A driverless indoor machine carries its bumper and lower skirt on a post near each corner. Heights are from the floor: the skirt is held at 115 and 260 mm by M5 screws from outside, a cross bumper 30 mm high has its underside at 68, and a 10 mm hanging bracket meets the post's back from 235 to 299, 30 mm behind the skirt's inner face. Two of the four posts also carry a light sensor shelf on their outer side, at 114 to 119. If the machine drives against a wall at peak torque, each post takes 2.8 kN at 80 mm height; dust and rinse water reach it, and 480 are needed a year.

The post hangs from its bracket like a short beam, so I work out the bending at the bracket's lower edge: 2,800 x (235 - 80) = 434 N m. A 30 x 30 x 2.5 box section in S235 has a modulus of about 2,200 mm³, which gives about 200 MPa against a yield of 235. That is enough for a rare knock.

The 30 mm width fills the gap between skirt and bracket, and gives the bumper and shelf flat sides to weld to. The post is sawn 231 mm long, from 68 to 299, flush with the bumper's underside.

A 2.5 mm wall holds only three turns of an M5 thread. The two skirt holes are therefore 7 mm, drilled in a jig through the front wall only and countersunk to 8, so that rivet nuts sit flush and the skirt lies flat.

CAD program (build123d, mm):

```python
"""Corner post, drawn lying along x about its middle, which stands 183.5 above the floor: +x is up and -y faces the skirt.
The table of tubes also lists others of the machine's frame; only the corner post is built here."""

from functools import cache
from types import SimpleNamespace as Sizes
from build123d import *

WIDTH, LENGTH, HEIGHT, TOWER = 700, 980, 1780, 610
HALF = WIDTH / 2
DECK_Z, BOX_Z = 330, 850
SKIN = 1.5
LEDGE_Z = 302
FLOOR_Z = 68
CORNER_POST_X = 240
POST, POST_WALL, RAIL_W, RAIL_H, BAR, BAR_WALL = 40, 3, 40, 30, 30, 2.5
RING_Z = (DECK_Z + RAIL_H / 2, 837, HEIGHT - SKIN - RAIL_H / 2)
RING_X, RING_Y = HALF - SKIN - RAIL_W, TOWER / 2 - SKIN - RAIL_W
SIDE_SCREWS, END_SCREWS, ROOF_SCREWS = (-220, 0, 220), (-240, -90, 90, 240), (-150, 150)
SIDE_BOLTS, END_BOLTS = (-170, 170), (-200, 200)
BEARER_Y = (100, 454)
BOX_X = 285
TOP_BEARER_Z = RING_Z[2] - RAIL_H
HOOD_SCREWS, FACE_SCREWS = (660, 900), (580, 790)
FRONT_RAIL_END, FRONT_STUB_END, STUB_SCREW = -50, 246, 260
RIVET_HOLE = 7
RIVET_SINK = 8
NOSE_SCREW_X = 220
LIFT_X = 135
PARTITION = Sizes(z=(853, 1747), screws=(930, 1220, 1640), bush_z=1420)
HOPPER = Sizes(x=110, y=sum(BEARER_Y) / 2, z=520, w=330, l=304, h=740, t=2, slope=110, floor=4, hanger=80, hanger_t=3)
STAND = Sizes(x=(245, 308, 346), z=420, l=164, t=5, screws=(70, 200))
BACKPLATE = Sizes(w=384, z=(865, 1705), t=2.5, screws=(895, 1285, 1675))
CLEAR = {3: 3.4, 4: 4.5, 5: 5.5, 6: 6.6, 8: 9, 10: 11}
CUT = Mode.SUBTRACT
BELOW = (Align.CENTER, Align.CENTER, Align.MAX)
UP = (0, 0, 1)
BACK = (0, -1, 0)
RIGHT = (1, 0, 0)


def facing(at, way, x=None):
    """A place whose z points that way. On upright faces its y is up."""
    way = Vector(way)
    return Plane(origin=at, z_dir=way, x_dir=x or (Vector(UP).cross(way) if abs(way.Z) < 0.9 else RIGHT)).location


def about(size, middle=0):
    return middle - size / 2, middle + size / 2


def holes(places, d, depth):
    if places:
        with Locations(*places):
            Cylinder(d / 2, depth, align=BELOW, mode=CUT)


SKIRT_END_SCREWS = (115, 260)
CORNER_POST_L = LEDGE_Z - 3 - FLOOR_Z
CORNER_POST_Z = FLOOR_Z + CORNER_POST_L / 2
POST_L = HEIGHT - SKIN - DECK_Z
UPRIGHT_L = TOP_BEARER_Z - RING_Z[1] - BAR
UPRIGHT_Z = (TOP_BEARER_Z + RING_Z[1]) / 2
BOX_RAIL_L = LENGTH - TOWER - BAR
BOX_RAIL_Y = TOWER - SKIN + BOX_RAIL_L / 2
BOX_POST_L = BOX_Z - SKIN - DECK_Z - BAR
BOX_POST_Z = DECK_Z + BAR + BOX_POST_L / 2
FRONT_RAIL_X, FRONT_STUB_X = (FRONT_RAIL_END - RING_X) / 2, (FRONT_STUB_END + RING_X) / 2
MAST_BOLTS = (LIFT_X - 25, LIFT_X + 25)
HANGER_BOLTS = (HOPPER.x - HOPPER.hanger, HOPPER.x + HOPPER.hanger)


def tube_sizes(length, w=BAR, h=BAR, wall=BAR_WALL, side=(), top=(), bolts=(), across=()):
    """Steel tube along x. side and top take rivet nuts (-y, +z); the screws of bolts and across go in through the near wall and bear on the far one."""
    on_side, on_top = lambda row: [facing((x, -w / 2, 0), BACK) for x in row], lambda row: [Pos(x, 0, h / 2) for x in row]
    return Sizes(length=length, w=w, h=h, wall=wall, side=on_side(side), top=on_top(top), bolts=on_top(bolts), across=on_side(across))


TUBES = {
    "Corner post": tube_sizes(CORNER_POST_L, side=[z - CORNER_POST_Z for z in SKIRT_END_SCREWS]),
    "Bumper rail": tube_sizes(2 * CORNER_POST_X - BAR),
    "Tower post": tube_sizes(POST_L, POST, POST, POST_WALL),
    "Side sill": tube_sizes(2 * RING_Y, RAIL_W, side=SIDE_SCREWS, top=STAND.screws, bolts=SIDE_BOLTS),
    "Side rail": tube_sizes(2 * RING_Y, RAIL_W, side=SIDE_SCREWS, top=ROOF_SCREWS),
    "Rear sill": tube_sizes(2 * RING_X, RAIL_W, side=END_SCREWS, bolts=END_BOLTS),
    "End rail": tube_sizes(2 * RING_X, RAIL_W, side=END_SCREWS, top=ROOF_SCREWS),
    "Front rail": tube_sizes(RING_X + FRONT_RAIL_END, RAIL_W, side=[FRONT_RAIL_X - x for x in END_SCREWS[:2]]),
    "Front stub": tube_sizes(RING_X - FRONT_STUB_END, RAIL_W, side=[FRONT_STUB_X - STUB_SCREW]),
    "Middle bearer": tube_sizes(2 * RING_X, top=HANGER_BOLTS, across=MAST_BOLTS),
    "Top bearer": tube_sizes(2 * RING_X + RAIL_W, across=MAST_BOLTS),
    "Upright": tube_sizes(UPRIGHT_L, side=[z - UPRIGHT_Z for z in BACKPLATE.screws], top=[z - UPRIGHT_Z for z in PARTITION.screws]),
    "Box rail": tube_sizes(BOX_RAIL_L, top=[y - BOX_RAIL_Y for y in HOOD_SCREWS]),
    "Box post": tube_sizes(BOX_POST_L, side=[z - BOX_POST_Z for z in FACE_SCREWS]),
    "Box sill": tube_sizes(2 * BOX_X + BAR, side=about(2 * NOSE_SCREW_X), bolts=END_BOLTS),
}


def tube(name):
    t = TUBES[name]
    with BuildPart() as part:
        with BuildSketch(Plane.YZ):
            RectangleRounded(t.w, t.h, t.wall + 1)
            RectangleRounded(t.w - 2 * t.wall, t.h - 2 * t.wall, 1, mode=CUT)
        extrude(amount=t.length / 2, both=True)
        if t.side or t.top:
            with Locations(*t.side, *t.top):
                CounterSinkHole(RIVET_HOLE / 2, RIVET_SINK / 2, t.wall, 90)
        for places, depth in ((t.bolts, t.h), (t.across, t.w)):
            holes(places, CLEAR[8], depth)
            holes(places, 18, t.wall)
    return part.part


@cache
def make_corner_post():
    return tube("Corner post")


result = make_corner_post()
```
